- First gear on a small DC motor; it drives a 24-tooth crown gear at 1 : 2.4.
- Datum: the motor's front face, along its shaft.
- Shaft: 2.0 mm, ends at 9.5 mm, knurled to 2.15 mm from 5.4 to 8.9 mm. The motor's nose ends at 1.6 mm. The shaft has 0.4 mm of end play.
- Crown gear: module 0.5, teeth between 8.1 and 9.2 mm. Their tips are 2.15 mm and their roots 3.2 mm from the shaft's axis. Its hub begins at 11.9 mm.
- On the opposite side another gear passes 3.5 mm from the axis.
- Torque 0.0054 N m stalled; 9,600 rpm free.
- Greased, in a closed housing. We have no machines for cutting teeth.
- 40,000 a year.

Ten teeth give the ratio against 24. The gear is moulded in acetal, since teeth can't be cut here and it must run fast with little grease.

A profile shift of 0.2 and an addendum of 0.9 modules give a tip diameter of 6.1 mm. That clears the crown gear's floor by 0.15 mm and the passing gear by 0.45 mm. The root diameter is 3.9 mm, which leaves almost 1 mm of wall round the bore.

The bore is 1.95 mm. It is tight on the plain shaft and the knurl bites into it, so no key or glue is needed. A lead-in at the motor's end starts it straight.

It is 5 mm long, from 5.3 to 10.3 mm. The crown's teeth use only 1.1 mm of that, so neither the pressing depth nor the motor's end play affects the mesh. A stalled tooth carries 0.0054 / 0.0025 = 2.2 N.

The model, in CadQuery:

```python
"""Pinion. Z runs along the shaft, away from the motor; the origin is in the gear's end at the motor, 5.3 mm from the motor's front face."""

from math import acos, asin, atan2, cos, degrees, hypot, pi, radians, sin, sqrt, tan
import cadquery as cq

LEAD_IN = 0.3
MODULE = 0.5
PRESSURE_ANGLE = 20
BACKLASH = 0.06
ROOT_FILLET = 0.15
PINION_TEETH = 10
PINION_FORM = (PINION_TEETH, 0.2, 0.9, 1.3)
PINION_LONG = 5
PINION_PRESS = 0.05
ROTOR_D = 2


def polar(r, angle):
    return r * cos(radians(angle)), r * sin(radians(angle))


def gear_outline(form):
    """Involute spur gear with filleted roots, one tooth on +X."""
    teeth, shift, addendum, dedendum = form
    alpha = radians(PRESSURE_ANGLE)
    pitch = MODULE * teeth / 2
    base, root, tip = pitch * cos(alpha), pitch + MODULE * (shift - dedendum), pitch + MODULE * (shift + addendum)
    thick = MODULE * (pi / 2 + 2 * shift * tan(alpha)) - BACKLASH / 2

    def half_angle(r):
        roll = acos(min(base / r, 1))
        return degrees(thick / (2 * pitch) + tan(alpha) - alpha - tan(roll) + roll)

    foot = sqrt(root * (root + 2 * ROOT_FILLET))
    spread = half_angle(foot) + degrees(asin(ROOT_FILLET / (root + ROOT_FILLET)))
    start = max(base, foot)
    radii = [start + (tip - start) * k / 4 for k in range(5)]

    # Middle of the root fillet, as radius and angle
    cx, cy = polar(root + ROOT_FILLET, spread)
    dx, dy = polar(ROOT_FILLET, (half_angle(foot) + spread) / 2 + 225)
    mid, mid_angle = hypot(cx + dx, cy + dy), degrees(atan2(cy + dy, cx + dx))

    outline = cq.Workplane("XY").moveTo(*polar(root, -spread))
    for k in range(teeth):
        turn = 360 * k / teeth
        rising = [polar(r, turn - half_angle(r)) for r in radii]
        falling = [polar(r, turn + half_angle(r)) for r in reversed(radii)]
        outline = outline.threePointArc(polar(mid, turn - mid_angle), polar(foot, turn - half_angle(foot)))
        if foot < base:
            outline = outline.lineTo(*rising[0])
        outline = (
            outline.spline(rising[1:], includeCurrent=True)
            .lineTo(*falling[0])
            .spline(falling[1:], includeCurrent=True)
        )
        if foot < base:
            outline = outline.lineTo(*polar(foot, turn + half_angle(foot)))
        outline = outline.threePointArc(polar(mid, turn + mid_angle), polar(root, turn + spread)).threePointArc(
            polar(root, turn + 180 / teeth), polar(root, turn + 360 / teeth - spread)
        )
    return outline.close()


bore = (ROTOR_D - PINION_PRESS) / 2
reach = bore + LEAD_IN
pinion = (
    gear_outline(PINION_FORM)
    .extrude(PINION_LONG)
    .cut(cq.Workplane("XY").circle(bore).extrude(PINION_LONG))
    # The lead-in of the bore
    .edges(cq.selectors.BoxSelector((-reach, -reach, -0.1), (reach, reach, 0.1), boundingbox=True))
    .chamfer(LEAD_IN)
)

result = pinion
```
